- What it does: the last segment of a prosthetic finger, which carries a soft pad and pinches with up to 667 N, or 200 N sideways.
- Datum: its joint axis, X to the tip, Y to the back.
- Joint: a tongue 10 mm wide with R5.6, on a 5 mm barrel; 12 mm caps seat 6.6 mm either side of the middle. Force: 2.3 kN.
- Link: 2.66 mm thick, on a 2.02 mm pin at (4.4, −6.5). Pull: 2.0 kN. It comes in from the tongue.
- Pad: on the palm side, centred at X 15.5, on a metal post with a 2.04 mm shank. It is changed by hand, mustn't peel at its edges, and needs electrical contact through the post.
- The tip should end 20 to 25 mm from the axis.
- It sits at the end of the finger, so its mass is felt most.
- Sweat and washing; 1,500 a year.

At 2.3 kN the joint's two 1.5 mm cheeks bear 2.3 kN / (2 × 1.5 × 5) = 153 MPa. Aluminium 7075-T6 takes that easily and keeps the fingertip light. The part is milled and hard-anodised, with the post's seat left bare for contact.

The rear is a fork round the tongue. Two ears below it hold the link's pin, with a 2.9 mm slot between them. The slot clears the link. An 8 mm hole, drilled from the fork to X 7, saves mass.

On the palm side the body steps back at X 9.7 for the pad. A pocket 1.7 mm deep widens by 0.5 mm under a 0.8 mm lip, which holds a bead on the pad all round. The post's hole is 2 mm wide, 0.04 mm under its shank, for a press fit. The back ends in a recessed nail, 23 mm from the axis.

The model, in build123d:

```python
"""Distal phalanx."""

import math
from bisect import bisect
from functools import cache
from itertools import accumulate
from build123d import *

PLAY = 0.1  # between faces that slide
LINK_GAP = 1.45
KNUCKLE_PIN = 2.5
TIP_PIN = 2
PIN_TIGHT, PIN_PLAY, PIN_LEAD = 0.02, 0.1, 0.2  # the pins' oversize, their play in a bearing, and the chamfer on pins and seats
KNUCKLE_BORE, TIP_BORE = (pin + PIN_TIGHT + PIN_PLAY for pin in (KNUCKLE_PIN, TIP_PIN))  # each pin is tight in its link and turns in these bores
DISTAL_EAR, DISTAL_EAR_R, DISTAL_EAR_HALF, DISTAL_EAR_ROOT = (4.4, -6.5), 1.8, 4, (6.4, -2.4)
EAR_ROOT_R = 3
CAP_SEAT = 6.6
BARREL_D = 5
CHEEK, TONGUE_HALF, TONGUE_EDGE = 6.2, 5, 2.2
MIDDLE_TONGUE = 5.6
FORK_PLAY = 0.2
SHOULDER = 0.3
CHIN = 3
NAIL_START, NAIL_CROWN, TIP_LEAN = 12.3, 18, 0.1
NAIL = [(NAIL_START, 4.8), (18, 4.15), (24, 4.2)]
PAD_START, PAD_SEAT = 9.7, -1.1
POCKET_START, POCKET_END, POCKET_HALF, POCKET_DEPTH, LIP, LIP_T = 11, 20.6, 4.2, 1.7, 0.5, 0.8
POST_X = 15.5
POST_SUNK = 2.4
POST_SEAT = 2
HOLLOW_Y = 0.8
DISTAL_HOLLOW = (8, 7)
TIP_SLOT = (7.8, -2)
DISTAL_SKIN = [(-1, -5.4, 6.8, 7, 2.8, 2.9), (5, -5.1, 6.2, 6.7, 2.6, 2.9), (10, -5, 5.6, 6.2, 2.4, 3.3), (14.5, -5.4, 5.4, 5.9, 2.3, 4.2), (17, -5.3, 5.4, 5.6, 2.3, 4.8),
               (19, -5, 5.4, 5, 2.3, 5), (20.5, -4.4, 5.4, 4.1, 2.3, 5), (21.7, -3.6, 5.4, 2.8, 2.3, 5), (22.3, -3, 5.4, 1.6, 2.3, 5), (22.55, -2.6, 5.4, 0.5, 2.3, 5)]


def polar(r, angle, about=(0, 0)):
    return about[0] + r * math.cos(math.radians(angle)), about[1] + r * math.sin(math.radians(angle))


def heading(a, b):
    return math.degrees(math.atan2(b[1] - a[1], b[0] - a[0]))


def arm(a, radius_a, b, radius_b):
    """Two circles and what lies between them."""
    way, lean = heading(a, b), math.degrees(math.acos((radius_a - radius_b) / math.dist(a, b)))
    p, q, r, s = polar(radius_a, way + lean, a), polar(radius_b, way + lean, b), polar(radius_b, way - lean, b), polar(radius_a, way - lean, a)
    return Face(Wire([Edge.make_line(p, q), Edge.make_three_point_arc(q, polar(radius_b, way, b), r), Edge.make_line(r, s),
                      Edge.make_three_point_arc(s, polar(radius_a, way + 180, a), p)]))


def lanes(row):
    """The sketch planes of two bands, one on each side of the middle, and their width."""
    return (Plane.XY.offset(row[0]), Plane.XY.offset(-row[1])), row[1] - row[0]


def spaced(rows, steps, count):
    """Rows at even steps, on curves that pass through the given ones and never overshoot them."""
    rates = [[(v - u) / h for u, v in zip(a, b)] for a, b, h in zip(rows, rows[1:], steps)]
    slopes = [rates[0], *([2 * p * q / (p + q) if p * q > 0 else 0 for p, q in zip(a, b)] for a, b in zip(rates, rates[1:])), rates[-1]]
    run, out = [0, *accumulate(steps)], []
    for i in range(count):
        k = min(bisect(run, s := run[-1] * i / (count - 1)), len(steps)) - 1
        t, h = (s - run[k]) / steps[k], steps[k]
        out.append([(1 + 2 * t) * (1 - t) ** 2 * a + t * (1 - t) ** 2 * h * p + t * t * (3 - 2 * t) * b + t * t * (t - 1) * h * q
                    for a, b, p, q in zip(rows[k], rows[k + 1], slopes[k], slopes[k + 1])])
    return out


def section(x, low, high, half, palm, back, lean):
    """A phalanx's outline across X, widest on its axis."""
    fine, middle = [], min(max(0, low + 1), high - 1)
    for k in range(401):
        t, (reach, power) = k * math.pi / 400, (high - middle, back) if k < 200 else (low - middle, palm)
        y = middle + reach * abs(math.cos(t)) ** (2 / power) * (k != 200)
        fine.append(Vector(x + lean * y, y, half * math.sin(t) ** (2 / power) if 0 < k < 400 else 0))
    run = [0, *accumulate((b - a).length for a, b in zip(fine, fine[1:]))]
    spots = [(bisect(run, s := run[-1] * k / 12) - 1, s) for k in range(1, 12)]
    points = [fine[0], *(fine[i] + (fine[i + 1] - fine[i]) * ((s - run[i]) / (run[i + 1] - run[i])) for i, s in spots), fine[-1]]
    speed = min(run[-1] / 12, 1.5 * half)
    return Wire([Edge.make_spline([(p.X, p.Y, side * p.Z) for p in points], [(0, 0, side * speed), (0, 0, -side * speed)], parameters=list(range(13)), scale=False) for side in (1, -1)])


def skin(rows, count=12, lean=0):
    steps = [math.hypot(b[0] - a[0], b[3] - a[3]) for a, b in zip(rows, rows[1:])]
    return Solid.make_loft([section(*row, lean) for row in spaced(rows, steps, count)])


def barrel(radius, half, edge, run_out=()):
    """A joint's barrel with rounded edges, run out straight in the given directions."""
    with BuildPart() as part:
        with BuildSketch():
            Circle(radius)
            for way, length in run_out:
                with Locations(polar(length / 2, way)):
                    Rectangle(length, 2 * radius, rotation=way)
        extrude(amount=half, both=True)
        fillet([e for e in part.edges() if abs(abs(e.center().Z) - half) < 1e-6 and math.hypot(e.center().X, e.center().Y) < max([radius + 0.1, *(n - 0.1 for _, n in run_out)])], edge)
    return part.part


def pin_seat(at, d, half):
    """A pin's hole across a pair of ears, with a lead-in on the side from which the pin comes."""
    with BuildPart() as seat:
        with Locations(at):
            Cylinder(d / 2, 2 * half + 1)
        with Locations((*at, half)):
            Cone(d / 2, d / 2 + PIN_LEAD, PIN_LEAD, align=(Align.CENTER, Align.CENTER, Align.MAX))
    return seat.part


def hollow(d, end):
    """A hole drilled along a phalanx from its fork."""
    with BuildPart() as hole:
        with BuildSketch():
            Polygon((0, HOLLOW_Y), (end + 0.3 * d, HOLLOW_Y), (end, HOLLOW_Y + d / 2), (0, HOLLOW_Y + d / 2), align=None)
        revolve(axis=Axis((0, HOLLOW_Y, 0), (1, 0, 0)))
    return hole.part


def fork_mouth():
    """What is cleared between the cheeks, behind the joint's axis."""
    with BuildPart() as mouth:
        with BuildSketch():
            Polygon((-10, -12), (CHIN, -12), (CHIN, 0), (SHOULDER, 1), (SHOULDER, 12), (-10, 12), align=None)
        extrude(amount=TONGUE_HALF + PLAY, both=True)
    return mouth.part


@cache
def distal_skin():
    return skin(DISTAL_SKIN, 20, TIP_LEAN)


def pad_pocket(grow):
    """The outline of the pad's pocket, seen from the palm."""
    with BuildSketch() as plan:
        with Locations(((POCKET_START + POCKET_END) / 2, 0)):
            Rectangle(POCKET_END - POCKET_START + 2 * grow, 2 * (POCKET_HALF + grow))
        fillet(plan.vertices().group_by(Axis.X)[-1], POCKET_HALF - 0.2 + grow)
        fillet(plan.vertices().group_by(Axis.X)[0], 2.7 + grow)
    return plan.sketch


with BuildPart() as phalanx:
    add(distal_skin())
    with BuildSketch():  # the outline from the side, stepped for the pad
        Polygon((SHOULDER, 12), (SHOULDER, -12), (PAD_START, -12), (PAD_START, PAD_SEAT), (30, PAD_SEAT), (30, 12), align=None)
    extrude(amount=10, both=True, mode=Mode.INTERSECT)
    with BuildSketch():  # the nail
        with BuildLine():
            ThreePointArc(*NAIL)
            Polyline(NAIL[2], (NAIL[2][0], 9), (NAIL_START, 9), NAIL[0])
        make_face()
    revolve(axis=Axis((0, NAIL[1][1] - NAIL_CROWN, 0), (1, 0, 0)), mode=Mode.SUBTRACT)
    Cylinder(CHEEK, 2 * CAP_SEAT)
    add(fork_mouth(), mode=Mode.SUBTRACT)
    extrude(arm(DISTAL_EAR, DISTAL_EAR_R, DISTAL_EAR_ROOT, EAR_ROOT_R), DISTAL_EAR_HALF, both=True)
    planes, width = lanes((CAP_SEAT, 10))
    with BuildSketch(*planes):  # the caps' seats
        Circle(CHEEK)
    extrude(amount=width, mode=Mode.SUBTRACT)
    add(barrel(MIDDLE_TONGUE + FORK_PLAY, TONGUE_HALF + PLAY, TONGUE_EDGE - PLAY, [(180, 16)]), mode=Mode.SUBTRACT)
    add(hollow(*DISTAL_HOLLOW), mode=Mode.SUBTRACT)
    with BuildSketch(Plane.XZ.offset(-TIP_SLOT[1])):
        SlotOverall(2 * TIP_SLOT[0], 2 * LINK_GAP)
    extrude(amount=8, mode=Mode.SUBTRACT)
    extrude(Plane.XZ.offset(-PAD_SEAT) * pad_pocket(0), -POCKET_DEPTH, mode=Mode.SUBTRACT)
    extrude(Plane.XZ.offset(-PAD_SEAT - LIP_T) * pad_pocket(LIP), LIP_T - POCKET_DEPTH, mode=Mode.SUBTRACT)
    with Locations(Plane.XZ.offset(-PAD_SEAT - POCKET_DEPTH) * Pos(POST_X, 0)):
        Cylinder(POST_SEAT / 2, 2 * POST_SUNK, mode=Mode.SUBTRACT)
    Cylinder(BARREL_D / 2, 20, mode=Mode.SUBTRACT)
    add(pin_seat(DISTAL_EAR, TIP_BORE, DISTAL_EAR_HALF), mode=Mode.SUBTRACT)

result = phalanx.part
```
